This part closes the front of an 86 mm square stepper motor, carries the front bearing and bolts the motor to its bracket; 20,000 are needed a year. Measured from the mounting face toward the stator, the bearing (40 mm outside) lies from 6.5 to 18.5 mm with 2 mm of shim and spring washer before it, and the stator stack begins at 19.5 mm with a 48 H6 bore, in which the rotor has only 0.08 mm of air gap; the bracket has a 60 H8 bore and four M6 screws on a 69.6 mm square, a 14 mm shaft passes through, and four M4 tie screws, with heads 8 mm wide and 3.1 high, run at (-24.5, 38.5) and its quarter turns and must stay below the mounting face. The bearing brings 293 N sideways, the spring 130 N forward, and the case may reach 95 °C. In front of the stack the winding's end cap, an octagon 74.6 mm across its flats with a 50.4 mm hole, reaches forward to 9.1 mm; the rotor begins at 23 mm, give or take 0.6 mm.

The air gap decides this part. The bearing seat must share its centre with the stator bore, so I put a 47.99 mm spigot, 1.5 mm high, round the seat and turn both in one chucking. That leaves a 4 mm wall in the spigot; round the bearing the hub stays as cast, 4.5 to 4.9 mm thick.

The rest can stay as cast, so at 20,000 a year I die-cast it in A380 with drafted walls, and drill and turn only what mates. The flange is 10 mm thick. The 60 mm pilot stands 1.6 mm high and is turned true to the seat. Four arc pockets, 3 mm deep, thin the metal where the hub's wall meets the floor behind the pilot.

The tie screws' heads sit in open notches 4.5 mm deep, which puts them 1.4 mm below the face. Inside, the floor steps up under the notches and keeps 2.5 mm there. The shaft hole is 15 mm, so dust finds a gap of only 0.5 mm.

The part in build123d (millimetres):

```python
"""Front bell."""

from functools import cache
from math import cos, hypot, radians, sin, tan
from build123d import *

FRAME = 86
HALF = FRAME / 2
RELIEF, RELIEF_R, EDGE_R = 28, 6, 2.5  # corner reliefs behind the mounting holes
FLANGE, FLANGE_R = 10, 4.5
MOUNT_PITCH, MOUNT_D = 69.6, 6.5  # NEMA 34 hole square
PILOT_D, PILOT_H = 60, 1.6
POCKET_IN, POCKET_OUT, POCKET_DEPTH, POCKET_RIB = 19, 26.5, 3, 5  # arc pockets in the pilot
FRONT_L = 19.5
SCREW_ACROSS, SCREW_OUT = 24.5, 38.5  # tie screws, on one side of each corner
TIE_HOLE = 4.5
TIE_NOTCH = 10
TIE_SEAT = 4.5
FRONT_DRAFT = 1.2
DRAFT_IN = 2
STOCK = 0.4
LEAD_IN = 0.4
ROOM_FLAT, ROOM_SLANT, ROOM_R, FLOOR_R = 39.5, 38, 1.9, 1  # the inside of a shell, from the axis
PLAIN_CORNER = 24.5
BOSS_CORNER = 21
FRONT_PAD = 17.5
WALL = 2.5
FRONT_FLOOR = 4.5
SPIGOT_H, SPIGOT_PLAY, SPIGOT_UNDERCUT = 1.5, 0.01, 0.6
RING_RELIEF_D, RING_RELIEF = 33, 0.8  # keeps the floor off the inner ring
BORE = 48
SHAFT_D = 14
BEARING_OD = 40
SHAFT_PLAY = 1


def turned(point, angle):
    x, y = point
    return x * cos(radians(angle)) - y * sin(radians(angle)), x * sin(radians(angle)) + y * cos(radians(angle))


QUARTERS = (0, 90, 180, 270)
TIE_SPOTS = [turned((-SCREW_ACROSS, SCREW_OUT), a) for a in QUARTERS]
MOUNT_SPOTS = [turned((MOUNT_PITCH / 2, MOUNT_PITCH / 2), a) for a in QUARTERS]


def level(z):
    return Plane.XY.offset(z)


def lean(depth, angle=DRAFT_IN):
    """How far a drafted wall moves in over that depth."""
    return depth * tan(radians(angle))


def ring(points):
    """A half section of (radius, z) corners, ready to revolve about Z."""
    with BuildSketch(Plane.XZ) as section:
        Polygon(*points, align=None)
    return section.sketch


def rounded(corners, z=0):
    """A sketch of (x, y, radius) corners."""
    with BuildSketch(level(z)) as outline:
        Polygon(*[c[:2] for c in corners], align=None)
        for radius in sorted({c[2] for c in corners} - {0}):
            spots = [c[:2] for c in corners if c[2] == radius]
            fillet([v for v in outline.vertices() if any(hypot(v.X - x, v.Y - y) < 1e-4 for x, y in spots)], radius)
    return outline.sketch


def frame_corners(back=0):
    """The motor's section: a square with four relieved corners."""
    flat, wall = HALF - back, RELIEF - back
    quarter = [(flat, wall, EDGE_R - back), (wall, wall, RELIEF_R + back), (wall, flat, EDGE_R - back)]
    return [(*turned(c[:2], a), c[2]) for a in QUARTERS for c in quarter]


def room_corners(tie_side, housing_side, top=ROOM_FLAT, back=0):
    """The inside of a shell. Each flat ends early where a tie screw runs; housing_side is the corner's other side, which has none here."""
    reach, corners = (ROOM_SLANT - back) * 2 ** 0.5, []
    first, second = tie_side - back, housing_side - back
    for a in QUARTERS:
        start, end = (top if a == 90 else ROOM_FLAT) - back, (top if a == 0 else ROOM_FLAT) - back
        corners += [(*turned(c, a), ROOM_R) for c in ((start, first), (reach - first, first), (second, reach - second), (second, end))]
    return corners


def hollow(corners, mouth, depth, way):
    """What a die's core takes out of a shell: drafted, with a round edge at the floor."""
    with BuildPart() as core:
        extrude(rounded(corners, mouth), amount=way * depth, taper=DRAFT_IN)
        fillet(core.faces().sort_by(Axis.Z)[-1 if way > 0 else 0].edges(), FLOOR_R)
    return core.part


def core_pin(diameter, mouth, end):
    """A drafted pin of a die, that wide at its mouth."""
    with BuildPart() as pin:
        revolve(ring([(0, mouth), (diameter / 2, mouth), (diameter / 2 - lean(abs(end - mouth)), end), (0, end)]), Axis.Z)
    return pin.part


def cast_hub(face, floor, way):
    """A bell's bearing hub as cast, and the core in it. way points from the floor to the stator."""
    tip, seat, relief = face + way * (SPIGOT_H + STOCK), floor + way * STOCK, floor - way * RING_RELIEF
    outer, inner = BORE / 2 + STOCK, BEARING_OD / 2 - STOCK * 0.75
    foot = outer + lean(abs(tip - floor))
    with BuildSketch(Plane.XZ) as wall:
        add(rounded([(0, tip, 0), (outer, tip, 0), (foot, floor, FLOOR_R), (foot + 2 * FLOOR_R, floor, 0), (foot + 2 * FLOOR_R, relief, 0), (0, relief, 0)]))
    with BuildSketch(Plane.XZ) as core:
        add(rounded([(0, tip, 0), (inner, tip, 0), (inner - lean(abs(tip - seat)), seat, FLOOR_R), (RING_RELIEF_D / 2, seat, 0),
                     (RING_RELIEF_D / 2 - RING_RELIEF, relief, FLOOR_R), (0, relief, 0)]))
    return wall.sketch, core.sketch


def turned_hub(face, floor, way):
    """What the lathe takes off a bell's stator side: joint face, spigot and bearing seat."""
    tip, over, spigot, seat = face + way * SPIGOT_H, face + way * 3, (BORE - SPIGOT_PLAY) / 2, BEARING_OD / 2
    step, clear, inside = face - way * SPIGOT_UNDERCUT, spigot + 4, RING_RELIEF_D / 2 - 2
    return ring([(inside, over), (inside, floor), (seat, floor), (seat, tip - way * LEAD_IN), (seat + LEAD_IN, tip), (spigot - LEAD_IN, tip),
                 (spigot, tip - way * LEAD_IN), (spigot, step), (clear, step), (clear, face), (FRAME, face), (FRAME, over)])


@cache
def front_bell_casting():
    mouth, step = FRONT_L + STOCK, TIE_SEAT + WALL  # the floor steps up under the screws' notches
    hub, core = cast_hub(FRONT_L, FRONT_FLOOR, 1)
    with BuildPart() as bell:
        with BuildSketch(level(FLANGE)):
            RectangleRounded(FRAME, FRAME, FLANGE_R)
        extrude(amount=-FLANGE - STOCK, taper=FRONT_DRAFT)
        fillet(bell.faces().sort_by(Axis.Z)[0].edges(), FLOOR_R)
        extrude(rounded(frame_corners(), FLANGE), amount=mouth - FLANGE, taper=FRONT_DRAFT)
        add(core_pin(PILOT_D + 2 * STOCK, -STOCK, -PILOT_H))
        add(hollow(room_corners(BOSS_CORNER, PLAIN_CORNER), mouth, mouth - step, -1), mode=Mode.SUBTRACT)
        add(hollow(room_corners(FRONT_PAD, PLAIN_CORNER), mouth, mouth - FRONT_FLOOR, -1), mode=Mode.SUBTRACT)
        revolve(hub, Axis.Z)
        revolve(core, Axis.Z, mode=Mode.SUBTRACT)
        with BuildSketch(level(-PILOT_H)) as pockets:
            Circle(POCKET_OUT)
            Circle(POCKET_IN, mode=Mode.SUBTRACT)
            for angle in (45, 135):
                Rectangle(PILOT_D, POCKET_RIB, rotation=angle, mode=Mode.SUBTRACT)
            fillet(pockets.vertices(), FLOOR_R)
        extrude(amount=POCKET_DEPTH, taper=2 * DRAFT_IN, mode=Mode.SUBTRACT)
        fillet([e for e in bell.edges() if abs(e.center().Z + PILOT_H - POCKET_DEPTH) < 1e-4 and abs(e.tangent_at().Z) < 1e-4], 0.6)
        with BuildSketch(level(-STOCK)):  # open notches for the tie screws' heads
            with PolarLocations(0, 4):
                with Locations((-SCREW_ACROSS, SCREW_OUT + TIE_NOTCH / 2)):
                    SlotCenterToCenter(TIE_NOTCH, TIE_NOTCH, rotation=90)
        extrude(amount=TIE_SEAT + STOCK, taper=1.5 * DRAFT_IN, mode=Mode.SUBTRACT)
        with Locations(*MOUNT_SPOTS):
            add(core_pin(MOUNT_D - STOCK, -STOCK, FLANGE), mode=Mode.SUBTRACT)
        with Locations(*TIE_SPOTS):
            add(core_pin(TIE_HOLE - STOCK / 2, mouth, TIE_SEAT), mode=Mode.SUBTRACT)
    return bell.part


pilot = PILOT_D / 2
with BuildPart() as bell:
    add(front_bell_casting())
    revolve(turned_hub(FRONT_L, FRONT_FLOOR, 1), Axis.Z, mode=Mode.SUBTRACT)
    revolve(ring([(pilot - 2 * LEAD_IN, -PILOT_H - LEAD_IN), (pilot, LEAD_IN - PILOT_H), (pilot, 0), (FRAME, 0), (FRAME, -PILOT_H - LEAD_IN)]),
            Axis.Z, mode=Mode.SUBTRACT)
    Hole((SHAFT_D + SHAFT_PLAY) / 2)
    with Locations(*MOUNT_SPOTS):
        Hole(MOUNT_D / 2)
    with Locations(*TIE_SPOTS):
        Hole(TIE_HOLE / 2)

result = bell.part
```
